At the rear of a servo motor's stator, bare crimp joints at 460 V lie close to an earthed aluminium housing. This part keeps them apart and shapes the resin that later fills the space. Heights are from the stator's rear face.

- Stand on the stator's outer ring, 116.6 mm inside, within the 128 mm housing bore.
- Enclose the joints: radius 45.4 to 62.1 mm, up to 19 mm high.
- End below the next metal part, at 21.5 mm.
- Let out three 3 mm leads at radius 48.6 mm, at 17°, 47° and 77°.
- Leave radius 0 to 43 mm open for the rotor, the sensor wires and filling with resin.
- Stand epoxy potting, and about 122 °C in service.

One per motor, 3,000 a year.

The job calls for an insulating ring with a roof, thin because the joints come within 2 mm of the housing. PPS with 40 % glass stands the heat and moulds in thin walls.

The outer wall is 1 mm thick and 127.2 mm across, so it drops into the 128 mm bore with 0.4 mm to spare all round. A draft of 0.7° frees it from the mould and still clears the outermost joints.

The roof starts at 19.4 mm, just above the joints, and is 1.6 mm thick. The cap ends at 21 mm, 0.5 mm below the metal behind it.

An 87 mm opening in the roof leaves the sensor wires free and lets the resin in. Three 3.4 mm holes guide the phase leads. No clips are needed, because the epoxy holds the cap.

The model, in FreeCAD:

```python
"""Winding cap. Stands on the yoke, lines the housing's bore and roofs all splices; the resin is filled in through its middle."""

from math import atan2, cos, hypot, radians, sin, tan

import FreeCAD as App
import Part
from FreeCAD import Vector

TEETH = 12
ENAMELLED_D = 1.88
WIRE_PITCH = 1.95
TOP_LAYER_TURNS = 6
FIRST_TURN = (55.25, 6.6)  # along the tooth, beside it
LEAD_TOP = 19
SPLICE_PITCH = ENAMELLED_D + 0.02
POT_REAR = 19.4
CAP_D, CAP_BORE, CAP_WALL, CAP_ROOF, CAP_DRAFT, LEAD_HOLE = 127.2, 87, 1, 1.6, 0.7, 3.4
PITCH_ANGLE = 360 / TEETH


def slope(angle):
    return tan(radians(angle))


def phase_outlets():
    """Where the three phase leads leave the free barrels of their splices."""
    # a coil finishes at the last turn of its third layer
    x = FIRST_TURN[0] - (TOP_LAYER_TURNS - 1) * WIRE_PITCH
    y = -(FIRST_TURN[1] + 2 * WIRE_PITCH)
    radius = hypot(x, y) + SPLICE_PITCH
    angles = [atan2(y, x) - radians(k * PITCH_ANGLE) for k in range(TEETH - 3, TEETH)]
    return [Vector(radius * cos(a), radius * sin(a), LEAD_TOP) for a in angles]


def circles(shape, radius, z):
    """The shape's circular edges about Z with this radius, at this height."""
    return [e for e in shape.Edges
            if isinstance(e.Curve, Part.Circle)
            and abs(e.Curve.Radius - radius) < 1e-3
            and e.Curve.Center.distanceToPoint(Vector(0, 0, z)) < 1e-3]


lean, top = POT_REAR * slope(CAP_DRAFT), POT_REAR + CAP_ROOF
outside, inside = CAP_D / 2, CAP_D / 2 - CAP_WALL

cap = Part.makeCone(outside, outside - lean, top)
cap = cap.cut(Part.makeCone(inside, inside - lean, POT_REAR))
cap = cap.cut(Part.makeCylinder(CAP_BORE / 2, top + 1))
cap = cap.makeFillet(1, circles(cap, outside - lean, top))
cap = cap.makeFillet(0.3, circles(cap, inside - lean, POT_REAR))

for outlet in phase_outlets():
    cap = cap.cut(Part.makeCylinder(LEAD_HOLE / 2, 2 * CAP_ROOF, outlet))

result = cap
Part.show(result)
```
